Contact blade, 3,000 a year: two in each of 1,500 robot joints. It passes the 72 V supply, 7.1 A, from a circuit board to a spring socket in the next link.

The socket takes a blade 6 mm wide and 0.9 thick, whose tip stands 4.2 above the board. The board is 1.6 thick and has a copper pad of 7 x 2.6 for each blade; it can have any hole you ask for inside that pad. No more than 0.5 may stand out of its back, where soft rubber lies.

Links are joined by hand and often a little askew, so the blade gets knocked sideways before it finds its socket. Contacts are never joined live. The surface must stay bright through many matings in dry indoor air.

Current isn't the difficulty: 7.1 A through 6 x 0.9 mm is 1.3 A/mm². The sideways knock is, because a blade soldered flat would peel its pad off the board.

So a round peg, 1.8 across and 1.9 long, goes through a 1.9 hole in the board and is soldered there; 0.3 of it shows at the back. Above the board the blade widens into a foot of 6.6 x 2.2 and 0.6 high. That leaves 0.2 of pad all round for a fillet of solder.

The tip has 0.15 chamfers to find the socket.

I mill the blade from C360 brass, on the end of a flat bar, and slit it off. This brass cuts cleanly at such small sizes, and 3,000 a year don't justify a press tool. Tumbling takes off the burrs, and a gold coat keeps the contact faces bright.

The model, in CadQuery:

```python
"""Power blade."""

import cadquery as cq

EDGE = 0.15
BLADE_W, BLADE_T, BLADE_H, BLADE_FOOT = 6, 0.9, 4.2, (6.6, 2.2, 0.6)
PEG_D = 1.8
PEG_L = 1.9

foot = cq.Workplane("XY").rect(*BLADE_FOOT[:2]).extrude(BLADE_FOOT[2])
tongue = (
    cq.Workplane("XY")
    .rect(BLADE_W, BLADE_T)
    .extrude(BLADE_H)
    .faces(">Z")
    .edges()
    .chamfer(EDGE)
)
peg = cq.Workplane("XY").circle(PEG_D / 2).extrude(-PEG_L)

result = foot.union(tongue).union(peg)
```
